- A removable cover for the top of a drone's hull, opened for service. It carries a beacon, two antennas and, inside, a satellite receiver.
- Datum: x from the centre plane, y aft, z up.
- It finishes flush with a faceted top through (y, z) = (−45, 179), (−7, 188), (78, 188), (155, 178), (225, 158), (239, 141).
- Hull opening: 104 wide, y = −40.5 to 219. Seat beside it: 2.6 deep and 112 wide overall; on the last facet it narrows to 92 below z = 154.5 and ends at z = 143. A gutter in the seat, 2.5 wide and 1.4 deep, runs under the cover's front and side edges. The front edge has a ledge, its underside 5.3 beneath the outer surface.
- Two M3 fixing points on the last facet, x = ±22, 9.5 down from its upper edge.
- Beacon, 50 square, at y = 28: two M2.5 screws at x = ±10.5 and a central lead.
- Antenna sockets, 6.35 diameter, square to the fourth facet at x = ±34.5, 21 from its upper edge.
- Loads: its fittings and the airflow. Rain, 45 °C.
- Quantity: 100 yearly.

Service calls for few screws, so the front edge hooks in and only the tail is screwed. A tongue 60 mm wide slides under the hull's front ledge, and two M3 screws hold the last facet.

Sintered PA12 makes the five facets, tongue and bosses in one piece without tooling. The skin is 2.6 mm thick and 111.4 mm wide, or 91.4 mm low on the last facet, which leaves 0.3 mm a side in the seat. Ribs under the second and third facets, 1.6 mm thick, stand 0.3 mm inside the opening and centre the roof while the tongue goes in.

Two bosses under the beacon give its inserts 7 mm of depth, more than the skin offers. A 9 mm hole between them passes the lead. The antenna holes are 6.5 mm and square to their facet, so the nuts seat flat. Grooves on the outside are at most 1.2 mm deep and leave at least 1.4 mm of skin.

CAD program (CadQuery, mm):

```python
"""Roof."""

import math
import cadquery as cq

HALF_W = 60
REAR_Y = 239
RIDGE = [(-45, 179), (-7, 188), (78, 188), (155, 178), (225, 158), (REAR_Y, 141)]
ROOF_HALF = 56
ROOF_T = 2.6
LEDGE_HALF = 52
LEDGE_T = 5.6
SKIRT_HALF, SKIRT_Z, SKIRT_SCREWS = 46, 143, [(-22, 9.5), (22, 9.5)]
TONGUE_W, TONGUE_AT, TONGUE_L = 60, 4.6, 5.5
PRINT_PLAY = 0.3
GROOVE = 1.2
ROOF_SLOTS, ROOF_SLOT_L, ROOF_SLOT_W = (-46.5, -31, 0, 31, 46.5), 76, 5
CHEVRONS = [(9, 38.5, 51), (30, 27.5, 57), (49, 17, 65)]  # apex, half span, ends
DECK_SLOT_X, DECK_SLOT_L = 27, 63
BEACON_Y = 28
BEACON_W = 50
BEACON_POST_X = 10.5
ANTENNA_AT = [(-34.5, 21), (34.5, 21)]


def both(a, y=0):
    return [(-a, y), (a, y)]


def facet(a, b):
    """The plane of the hull's facet from a to b: x across, y along it, z outward."""
    return cq.Plane(origin=(0, *a), xDir=(1, 0, 0), normal=(0, a[1] - b[1], b[0] - a[0]))


def inset(points, depths):
    """The hull's outline with each edge moved inward by its depth."""
    lines = []
    for a, b, depth in zip(points, points[1:] + points[:1], depths):
        ny, nz = (a[1] - b[1]) / math.dist(a, b), (b[0] - a[0]) / math.dist(a, b)
        lines.append((ny, nz, ny * a[0] + nz * a[1] - depth))
    return [
        (
            (p[2] * q[1] - q[2] * p[1]) / (p[0] * q[1] - q[0] * p[1]),
            (p[0] * q[2] - q[0] * p[2]) / (p[0] * q[1] - q[0] * p[1]),
        )
        for p, q in zip(lines[-1:] + lines, lines)
    ]


def strokes(lines, width, plane):
    """Round-ended grooves from point to point."""
    sketch = cq.Sketch()
    for a, b in lines:
        angle = math.degrees(math.atan2(b[1] - a[1], b[0] - a[0]))
        sketch = sketch.push([((a[0] + b[0]) / 2, (a[1] + b[1]) / 2)]).slot(math.dist(a, b), width, angle)
    return cq.Workplane(plane).placeSketch(sketch.clean()).extrude(-GROOVE)


FACETS = [facet(a, b) for a, b in zip(RIDGE, RIDGE[1:])]
FACET_L = [math.dist(a, b) for a, b in zip(RIDGE, RIDGE[1:])]


def on_front(y, z):
    """A point of the front facet's section, as (y, z) of the hull."""
    return FACETS[0].toWorldCoords((0, y, z)).toTuple()[1:]


def roof_band(half, skirt_half, depth):
    """The strip of the hull's top that the roof takes up."""
    inner = inset(RIDGE + [(RIDGE[0][0], 100)], [depth] * 5 + [0, 0])[:6]
    play = ROOF_HALF - half
    profile = [on_front(play, 0), *RIDGE[1:], *inner[:0:-1], on_front(play, -depth)]
    return (
        cq.Workplane("YZ")
        .polyline(profile)
        .close()
        .extrude(half, both=True)
        .cut(cq.Workplane("XY", origin=(0, REAR_Y, SKIRT_Z + play)).rect(2 * HALF_W, 60).extrude(-40))
        .cut(
            cq.Workplane("XY", origin=(0, REAR_Y, RIDGE[4][1] - 3.5))
            .pushPoints(both(skirt_half + 10))
            .rect(20, 60)
            .extrude(-40)
        )
    )


def make_roof():
    roof = roof_band(ROOF_HALF - PRINT_PLAY, SKIRT_HALF - PRINT_PLAY, ROOF_T)

    # tongue, locating ribs and beacon bosses
    hook = [
        (0, -1),
        (5, -1),
        (5, -LEDGE_T - 2),
        (0.6 - TONGUE_L, -LEDGE_T - 2),
        (-TONGUE_L, -LEDGE_T - 0.8),
        (1 - TONGUE_L, -LEDGE_T + 0.1),
        (0, -LEDGE_T + 0.1),
    ]
    roof = roof.union(
        cq.Workplane("YZ")
        .polyline([on_front(TONGUE_AT + y, z) for y, z in hook])
        .close()
        .extrude(TONGUE_W / 2, both=True)
    )
    for face, length in zip(FACETS[1:3], FACET_L[1:3]):
        roof = roof.union(
            cq.Workplane(face)
            .workplane(offset=-2)
            .pushPoints(both(LEDGE_HALF - PRINT_PLAY - 0.8, length / 2))
            .rect(1.6, length - 8)
            .extrude(-5)
        )
    beacon = cq.Workplane("XY", origin=(0, BEACON_Y, RIDGE[1][1]))
    posts = both(BEACON_POST_X)
    roof = (
        roof.union(beacon.pushPoints(posts).circle(3.6).extrude(-7))
        .cut(beacon.pushPoints(posts).circle(1.75).extrude(-7))
        .cut(beacon.circle(4.5).extrude(4, both=True))
    )

    # slots, chevrons and panel seams
    middle = FACET_L[1] / 2
    reach = (ROOF_SLOT_L - ROOF_SLOT_W) / 2
    slots = [
        ((x, middle - reach if x else BEACON_Y - RIDGE[1][0] + BEACON_W / 2 + 4), (x, middle + reach))
        for x in ROOF_SLOTS
    ]
    chevrons = [((0, apex), (side * half, end)) for apex, half, end in CHEVRONS for side in (-1, 1)]
    deck_slots = [((x, 5), (x, 5 + DECK_SLOT_L)) for x in (-DECK_SLOT_X, DECK_SLOT_X)]
    roof = (
        roof.cut(strokes(slots, ROOF_SLOT_W, FACETS[1]))
        .cut(strokes(chevrons, 4, FACETS[2]))
        .cut(strokes(deck_slots, 3, FACETS[3]))
    )
    for p in RIDGE[1:4]:
        roof = roof.cut(cq.Workplane("XY", origin=(0, *p)).box(2 * HALF_W, 0.8, 1))
    return roof.cut(
        cq.Workplane(FACETS[3]).pushPoints(ANTENNA_AT).circle(3.25).extrude(4, both=True)
    ).cut(
        cq.Workplane(FACETS[4]).pushPoints(SKIRT_SCREWS).circle(1.7).extrude(4, both=True)
    )


result = make_roof()
```
